A toy aircraft's rotor is driven through one pair of spur gears, and this is the larger one. It turns at up to 14,400 rpm, carries 4.5 mN m at most and passes 0.35 N of lift upward.

Take the top of the shaft's 2.5 mm collar as z = 0. The knurled seat above it is 1.6 mm across and 2.5 mm long. The nylon pinion is 6.0 mm away and spans z = 0.1 to 2.9. It has 9 teeth of module 0.3, 20° pressure angle and a profile shift of +0.4. The ratio is 31 to 9. The motor's 7 mm can ends at z = −0.4 under the pinion, with a 2.5 mm boss up to −0.1.

Above, a steel washer 3.5 mm across and 0.25 mm thick runs against a ceiling at z = 3.5. Leave some end float. The wheel drops into mesh from above. Quantity: 800,000 a year.

Thirty-one teeth of module 0.3 follow from the ratio and the 6.0 mm centres. A profile shift of −0.4 balances the pinion's. The teeth are thinned by 0.06 mm for backlash.

At 4.65 mm pitch radius the peak tooth force is 4.5 / 4.65 = 1.0 N, which moulded acetal carries. It also runs well on nylon and steel with little grease.

The teeth are 2 mm wide and start at z = 0.4. This keeps them inside the pinion's width and 0.8 mm above the motor's can, which they overlap in plan. Their lower ends are chamfered, because the wheel slides into mesh that way.

A 3.4 mm hub stands on the collar. A 2.8 mm nose carries the lift to the washer and ends at z = 2.9, which leaves 3.5 − 2.9 − 0.25 = 0.35 mm of float. The bore is 1.53 mm, so the knurl bites with 0.07 mm.

The part in build123d (millimetres):

```python
"""Wheel."""

import math
from functools import cache
from build123d import *

LEAD_IN = 0.3
KNURL_PRESS = 0.07  # interference of the rotor shaft's knurls in wheel and propeller
MODULE = 0.3
WHEEL_TEETH = 31
SHIFT = 0.4
BACKLASH = 0.06
PRESSURE_ANGLE = 20
ADDENDUM, DEDENDUM = 0.95, 1.25  # contact ratio 1.34, and still over 1 with the centres 0.1 too far apart
WHEEL_W, WHEEL_HUB_D, WHEEL_NOSE_D, WHEEL_HUB_L, WHEEL_RISE = 2, 3.4, 2.8, 2.9, 0.4
SEAT_D = 1.6
ON_FLOOR = (Align.CENTER, Align.CENTER, Align.MIN)


def bore(d, z0, z1, x=0, y=0, lead=LEAD_IN):
    """A straight hole from its mouth at z0, with a lead-in."""
    way = math.copysign(1, z1 - z0)
    with BuildPart(mode=Mode.PRIVATE) as hole:
        with BuildSketch(Plane.XZ):
            Polygon((0, z0), (d / 2 + lead, z0), (d / 2, z0 + way * lead), (d / 2, z1), (0, z1), align=None)
        revolve(axis=Axis.Z)
    return hole.part.moved(Pos(x, y))


def gear_outline(teeth, shift, thinning=0.0):
    """Involute teeth of a slightly shortened addendum; the first points along x."""
    angle, pitch = math.radians(PRESSURE_ANGLE), MODULE * teeth / 2
    base, tip, root = pitch * math.cos(angle), pitch + MODULE * (ADDENDUM + shift), pitch - MODULE * (DEDENDUM - shift)
    thick = MODULE * (math.pi / 2 + 2 * shift * math.tan(angle)) - thinning
    involute = lambda a: math.tan(a) - a
    half = lambda r: thick / (2 * pitch) + involute(angle) - involute(math.acos(min(base / r, 1)))
    at = lambda r, a: Vector(r * math.cos(a), r * math.sin(a))
    foot = max(base, root + 0.05)
    radii, step = [foot + (tip - foot) * k / 4 for k in range(5)], 2 * math.pi / teeth
    edges = []
    for a in (k * step for k in range(teeth)):
        edges += [Edge.make_line(at(root, a - half(foot)), at(foot, a - half(foot))),
                  Edge.make_spline([at(r, a - half(r)) for r in radii]),
                  Edge.make_three_point_arc(at(tip, a - half(tip)), at(tip, a), at(tip, a + half(tip))),
                  Edge.make_spline([at(r, a + half(r)) for r in reversed(radii)]),
                  Edge.make_line(at(foot, a + half(foot)), at(root, a + half(foot))),
                  Edge.make_three_point_arc(at(root, a + half(foot)), at(root, a + step / 2), at(root, a + step - half(foot)))]
    return Face(Wire(edges))


@cache
def make_wheel():
    with BuildPart() as wheel:
        extrude(gear_outline(WHEEL_TEETH, -SHIFT, BACKLASH).moved(Pos(0, 0, WHEEL_RISE)), amount=WHEEL_W, dir=(0, 0, 1))
        # The teeth are chamfered at the end that slides into mesh
        with Locations((0, 0, WHEEL_RISE)):
            start = MODULE * (WHEEL_TEETH / 2 - 1)
            Cone(start, start + WHEEL_W, WHEEL_W, align=ON_FLOOR, mode=Mode.INTERSECT)
        # The hub stops on the shaft's collar, and its nose runs on the thrust washer
        Cylinder(WHEEL_HUB_D / 2, WHEEL_RISE + WHEEL_W, align=ON_FLOOR)
        Cylinder(WHEEL_NOSE_D / 2, WHEEL_HUB_L, align=ON_FLOOR)
        add(bore(SEAT_D - KNURL_PRESS, 0, WHEEL_HUB_L, lead=0.15), mode=Mode.SUBTRACT)
    return wheel.part


result = make_wheel()
```
